The rear deck plate of a 3,000 kg carrier is 4.76 mm thick and spans 480 mm between two lengthwise spines. It needs support from below, one piece on each side, 115 mm from the centre line.

Each piece fits between the rear face of a cross tube and the front face of the end rail, 386.4 mm apart. Both are 60.3 mm deep, with their tops against the deck plate. Below the plate, 85 mm are free before the chassis is in the way. Keep 20 mm clear each side of the centre line for a lock rod.

Worst load: one foot of a machine, 7.4 kN, anywhere on the piece. The deck works outdoors and is coated as one weldment. 300 a year.

A foot at mid-length gives 7.36 kN × 386 / 4 = 0.71 kNm, if I ignore the help of the welded ends. I take square tube, 60.325 mm with a 3 mm wall, in S355. It is as deep as the tubes at both ends, so it fits flush under the plate and can be welded all round. Even at the vent hole in its lower wall it keeps 10.8 cm³, which makes 66 MPa. A flat bar on edge could carry that too, but it would hold the plate along a narrow line.

The piece is sawn square to 386.4 mm. With a pair in place, the plate's widest free span falls from 480 to 170 mm.

Once both ends are welded the tube is closed, so an 8 mm hole in the middle of its underside lets air out in the coating oven and water out afterwards.

The part in build123d (millimetres):

```python
"""Rear stiffener. The origin lies in the middle of the tube, not on the deck's centre line; y runs lengthwise, z up."""

from build123d import *

DECK_L = 1620
SWIVEL_Y = 63
CENTRE_L = 480
RAIL = 60.325
RAIL_WALL = 4
RAIL_R = 6
INSIDE_Y = DECK_L / 2 - RAIL
SEAMS = (SWIVEL_Y - CENTRE_L / 2, SWIVEL_Y + CENTRE_L / 2)
STIFFENER_WALL = 3
VENT = 8


def square_tube(plane, size, wall, radius=RAIL_R):
    with BuildSketch(plane, mode=Mode.PRIVATE) as section:
        RectangleRounded(size, size, radius)
        RectangleRounded(size - 2 * wall, size - 2 * wall, radius - wall, mode=Mode.SUBTRACT)
    return section.sketch


def holes(plane, diameter, points, depth=None):
    """Round holes square to the plane: right through, or so deep to each side of it."""
    with Locations(*(plane.location * Pos(*p) for p in points)):
        Cylinder(diameter / 2, 2 * (depth or 1000), mode=Mode.SUBTRACT)


ACROSS = Plane.XZ  # sketches in (x, z), normal -y
LOWER_WALL = Plane.XY.offset(-RAIL / 2)
WALL_CUT = RAIL_WALL + 2


def vented_tube(length, wall=RAIL_WALL):
    with BuildPart() as part:
        extrude(square_tube(ACROSS, RAIL, wall), amount=length / 2, both=True)
        holes(LOWER_WALL, VENT, [(0, 0)], WALL_CUT)
    return part.part


STIFFENERS = ((-INSIDE_Y, SEAMS[0] - RAIL), (SEAMS[1] + RAIL, INSIDE_Y))
span = STIFFENERS[1]

result = vented_tube(span[1] - span[0], STIFFENER_WALL)
```
